When a hub is locked, a brake ring has to be dragged round with the axle so that three cam lobes stay on top of its ramps. This plate does the dragging.

It sits on a 40 mm sleeve with three keyways, 8 mm wide, at 120°, with floors at 18 mm radius, in a 1.8 mm gap between two snap rings. It must follow the sleeve closely, with no more than half a degree of play each way.

The brake has a 50 mm bore with three lugs, 8° wide, at 120°, standing in from 25 to 23 mm radius. Mid-way between lugs is the free position, where the cam lobes stand, each 30° from a keyway. The lobes top the ramps about 51° either side, and the plate should take hold just after that. When the brake is fitted axially, its lugs should seldom land on the plate.

Drag is 0.8 Nm, greased. 30,000 a year.

At 0.8 Nm and 24 mm radius the three contacts share 33 N, so thin sheet is enough: C45, 1.5 mm thick, blanked and hardened to 45 HRC against wear at the contacts. It has 0.3 mm of play between the snap rings.

The disc is 45.4 mm across and passes inside the lugs with 0.3 mm to spare. Three wings, in line with the cam lobes, reach 24.7 mm radius. They overlap the lugs by 1.7 mm and clear the brake's bore by 0.3 mm.

Each wing is 6° wide. It meets an 8° lug after 60 − (6 + 8) / 2 = 53°, just past the top of the ramp. Narrow wings also leave little for a lug to land on.

Three keys in the 40.4 mm bore fill the keyways to within 0.3° each way. The web outside the bore is 2.5 mm, wider than the sheet is thick, which suits blanking.

The part in FreeCAD (millimetres):

```python
"""Release plate."""

from math import cos, hypot, radians, sin

import FreeCAD as App
import Part
from FreeCAD import Vector

SLEEVE_D = 40
KEYWAY_W = 8
KEYWAY_R = 18
SLEEVE_PLAY = 0.2
KEY_R = 0.3
CAM_LOBES = 3
PLATE_PLAY = 0.3
BRAKE_BORE = 50
LUG_BORE = 46
RELEASE_T, WING_ANGLE, RUN_PLAY = 1.5, 6, 0.3
KEYWAY_ANGLES = [90 + 360 / CAM_LOBES * i for i in range(CAM_LOBES)]

ORIGIN = Vector(0, 0, 0)
Z = Vector(0, 0, 1)


def polar(r, angle):
    return Vector(r * cos(radians(angle)), r * sin(radians(angle)), 0)


def sector(r, angle):
    start, end = polar(r, -angle / 2), polar(r, angle / 2)
    sides = Part.makePolygon([end, ORIGIN, start])
    arc = Part.Arc(start, Vector(r, 0, 0), end).toShape()
    return Part.Face(Part.Wire(sides.Edges + [arc])).extrude(Z * RELEASE_T)


def upright_edges(shape):
    return [e for e in shape.Edges if e.BoundBox.ZLength > RELEASE_T / 2]


def sleeve_hole(play):
    """The hole that slides on the gear's sleeve; its keys let it turn by play each way."""
    key_r = KEYWAY_R + SLEEVE_PLAY
    key = Part.makeBox(KEYWAY_W, KEYWAY_W, RELEASE_T, Vector(key_r, -KEYWAY_W / 2, 0))
    # what is left of the key after turning both ways
    key = key.rotated(ORIGIN, Z, -play).common(key.rotated(ORIGIN, Z, play))
    hole = Part.makeCylinder(SLEEVE_D / 2 + SLEEVE_PLAY, RELEASE_T)
    for i in range(CAM_LOBES):
        hole = hole.cut(key.rotated(ORIGIN, Z, 360 / CAM_LOBES * i))
    hole = hole.removeSplitter()
    # the sharp corners only, not the slight bend in the middle of each key
    corners = [
        e
        for e in upright_edges(hole)
        if hypot(e.CenterOfMass.x, e.CenterOfMass.y) > key_r + 0.1
    ]
    hole = hole.makeFillet(KEY_R, corners)
    return hole.rotated(ORIGIN, Z, KEYWAY_ANGLES[0])


plate = Part.makeCylinder(LUG_BORE / 2 - RUN_PLAY, RELEASE_T)
wing = sector(BRAKE_BORE / 2 - RUN_PLAY, WING_ANGLE)
for i in range(CAM_LOBES):
    plate = plate.fuse(wing.rotated(ORIGIN, Z, 360 / CAM_LOBES * i)).removeSplitter()
plate = plate.makeFillet(RELEASE_T / 2, upright_edges(plate))
plate = plate.cut(sleeve_hole(PLATE_PLAY))

result = plate
Part.show(result)
```
